An ankle joint is locked by two rings of face teeth that a hand knob draws together. When the knob is slackened, the teeth should part by themselves so the foot can be tilted. This piece sits inside the teeth and pushes them apart.

From the plane where the teeth mesh:
- Each side has a round seat 22 mm across and 3 mm deep.
- The knob's M6 stud passes through the centre, in 6.5 mm holes.
- The teeth overlap by 1.1 mm when shut, and the piece must still be pushing when they clear.
- It must not stop the teeth from closing fully under hand force.
- 4,000 a year; disinfectant may reach it.

A rubber ring can be the spring here: it needs no hooks or end coils and cannot rattle. EPDM stands up to wet cleaning, and a steel-rule die cuts the ring from sheet.

Shut, the two seats leave 6 mm. The ring is 8 mm thick, so it is squeezed by 2 mm. The teeth clear after 1.1 mm, and at that point 0.9 mm of squeeze remains to keep them apart.

Rubber changes shape but hardly its volume, so it needs somewhere to go. The outside is 16 mm in a 22 mm seat, which leaves 3 mm all round for the ring to bulge. A ring that filled the seat would hold the teeth open.

The 6.5 mm bore matches the holes on either side and slips over the stud.

The model, in build123d:

```python
"""Friction disc, unsqueezed. z = 0 is one of its flat faces, not the plane where the teeth mesh, which halves its thickness."""

from build123d import *

STUD_HOLE = 6.5
DISC = (STUD_HOLE, 16, 8)


def outline(corners, plane=Plane.XY):
    """A sketch through corners (u, v) or (u, v, radius)."""
    with BuildSketch(plane) as sketch:
        Polygon(*[c[:2] for c in corners], align=None)
        for u, v, *radius in corners:
            if radius:
                fillet(sketch.vertices().sort_by_distance((u, v, 0))[0], radius[0])
    return sketch.sketch


def spin(profile):
    revolve(outline(profile, Plane.XZ), Axis.Z)


def turned(profile):
    """A round piece from its (radius, z) profile."""
    with BuildPart() as piece:
        spin(profile)
    return piece.part


def ring(bore, outside, length):
    return turned([(bore / 2, 0), (outside / 2, 0), (outside / 2, length), (bore / 2, length)])


result = ring(*DISC)
```
